- A glue mixer's spindle turns at 3000 rpm in two 626 ball bearings, each 6 x 19 x 6, in one housing bore of 19 mm.
- The inner rings are kept 6 mm apart by a collar on the spindle, 8.5 mm in diameter. Something must keep the outer rings the same distance apart.
- It stands still, and must touch neither the collar nor the inner rings, which are 10.2 mm across at their faces.
- It has to drop into the bore by hand during assembly.
- Axial load at most 71 N, from glue pressure on the spindle's end.
- Dry, closed space.
- 60 a year.

A plain ring does this. Its length, 6 mm, must equal the collar's; if it were longer, the balls would be pushed sideways in their tracks, and if shorter, the outer rings would sit loose. That is the one size that matters, so both faces are cut square to it.

The outside is 18.9 mm, which slips into the 19 mm bore. The inside is 16 mm, so the ring bears only on the outer rings and stays 2.9 mm clear of the inner ones all round. The wall is then 1.45 mm.

Even if the full 71 N went through it, the stress on its 79 mm² would be 0.9 MPa. Aluminium 6061 is ample, and the ring is turned, bored and parted off from bar.

The model, in OpenSCAD:

```openscad
// Mixer bearing spacer.

$fn = 96;
eps = 0.01;

// 626 bearing
bore = 6;
outside = 19;

spindle_collar_length = 6;

// Between the two outer rings, as long as the spindle's collar.
module bearing_spacer(bore, outside, length) {
    difference() {
        cylinder(d = outside - 0.1, h = length);
        translate([0, 0, -eps])
            cylinder(d = round(outside - (outside - bore) / 4), h = length + 2 * eps);
    }
}

bearing_spacer(bore, outside, spindle_collar_length);
```
